- Carries the left edge of a sliding shelf in a vacuum oven, and brings it heat from the wall. 2,000 a year.
- Datum: x inward from the chamber wall, y back from the cabinet's front, z up from the shelf's underside.
- Shelf at home: 2 thick, y 22 to 262. Its edge is at x 13 as far as a shoulder at y 137, and at x 4 behind. The rear lip rises to z 14. The front lip turns down, with its inside bend ending at y 26.
- The shelf draws forward 120, stops, and must not tip. Tilted up 5°, it must lift out.
- Room: y 14, where the door seal ends, to the back wall at y 268. The seal stands 2 off the wall.
- Load: 100 N, half a full shelf.
- 200 °C, vacuum, alcohol.

One folded piece of 2 mm 304 can carry, guide and stop the shelf. Its web lies on the wall, flush with the seal, so nothing catches on the way in.

The lower flange is 22 wide, because the shelf's narrow front half starts 13 from the wall and still needs 9 mm to rest on. It runs from y 26, behind the shelf's front bend, to 261.

An upper flange, 11 wide with its underside at z 15, passes 1 mm over the rear lip and holds it down when the shelf is drawn. It starts only at y 130. The drawn shelf's lip is then at 140 to 142, still caught, but a tilted shelf pulled a little further comes free.

At the front, a finger bent in from the web reaches x 11. Its rear face is at y 17, where the shoulder arrives after exactly 120 mm. The narrow half passes it with 2 mm to spare.

The part in build123d (millimetres):

```python
"""Left shelf rail."""

from build123d import *

BEND_R = 1
RELIEF = 1
CORNER_R = 2
SHELF_T = 2
SHELF_LIP = 14
SHELF_Y = 22
SHELF_RAIL_W, SHELF_RAIL_TOP, SHELF_RAIL_L, SHELF_RAIL_T, SHELF_PLAY = 22, 11, 235, 2, 1  # their webs stand flush with the gasket's opening
SHELF_RAIL_Y, SHELF_RAIL_TOP_Y = SHELF_Y + 2 * SHELF_T, 130  # where the lower and the upper flange begin
SHELF_STOP_W, SHELF_STOP_H, SHELF_STOP_Y = 11, 7, 17  # a finger bent in from each rail's web, and its rear face
X, Y, Z = (1, 0, 0), (0, 1, 0), (0, 0, 1)
CUT = Mode.SUBTRACT


def prism(sketch, axis, start, end, mode=Mode.ADD):
    plane = {X: Plane.YZ.offset(start), Y: Plane.XZ.offset(-start), Z: Plane.XY.offset(start)}[axis]
    extrude(plane * sketch, amount=end - start, dir=axis, mode=mode)


def block(xs, ys, zs, mode=Mode.ADD):
    with Locations((min(xs), min(ys), min(zs))):
        Box(*(abs(b - a) for a, b in (xs, ys, zs)), align=Align.MIN, mode=mode)


def fold(axis, start, end, t, *corners, r=BEND_R):
    """Bent sheet. The corners lie on one face, with the metal on their left; a third value is that bend's own inner radius."""
    face = [Vector(c[:2]) for c in corners]
    ways = [(b - a).normalized() for a, b in zip(face, face[1:])]
    lefts = [Vector(-w.Y, w.X) for w in ways]
    other = [p + (a + b) * (t / (1 + a.dot(b))) for p, a, b in zip(face, lefts[:1] + lefts, lefts + lefts[-1:])]
    with BuildSketch() as section:
        Polygon(*face, *other[::-1], align=None)
        for k in range(1, len(face) - 1):
            radius = corners[k][2] if len(corners[k]) > 2 else r
            inner, outer = (other[k], face[k]) if ways[k - 1].cross(ways[k]).Z > 0 else (face[k], other[k])
            fillet(section.vertices().sort_by_distance(inner)[0], radius)
            fillet(section.vertices().sort_by_distance(outer)[0], radius + t)
    prism(section.sketch, axis, start, end)


def make_shelf_rail():
    """For the right wall. The finger at its front stops a drawn shelf, whose rear lip the upper flange holds down."""
    t, top, rear = SHELF_RAIL_T, SHELF_LIP + SHELF_PLAY + SHELF_RAIL_T, SHELF_RAIL_Y + SHELF_RAIL_L
    web = (t + RELIEF, top - 2 * t - RELIEF)
    with BuildPart() as rail:
        fold(Y, SHELF_RAIL_Y, rear, t, (-SHELF_RAIL_W, -t), (0, -t), (0, top), (-SHELF_RAIL_TOP, top), r=t)
        block((-SHELF_RAIL_TOP, 0), (SHELF_RAIL_Y, SHELF_RAIL_TOP_Y), (web[1], top), CUT)
        lower, upper, *_ = rail.edges().filter_by(Axis.Z).group_by(Axis.X)
        fillet(lower + upper, CORNER_R)
        block((-t, 0), (SHELF_STOP_Y + t + RELIEF, SHELF_RAIL_Y), web)
        fold(Z, -t, SHELF_STOP_H, t, (-SHELF_STOP_W, SHELF_STOP_Y - t), (0, SHELF_STOP_Y - t), (0, SHELF_RAIL_Y - t), r=t)
        fillet(rail.edges(Select.LAST).filter_by(Axis.Y).group_by(Axis.X)[0], CORNER_R)
    return rail.part


with BuildPart() as rail:
    add(make_shelf_rail())
    mirror(about=Plane.YZ, mode=Mode.REPLACE)

result = rail.part
```
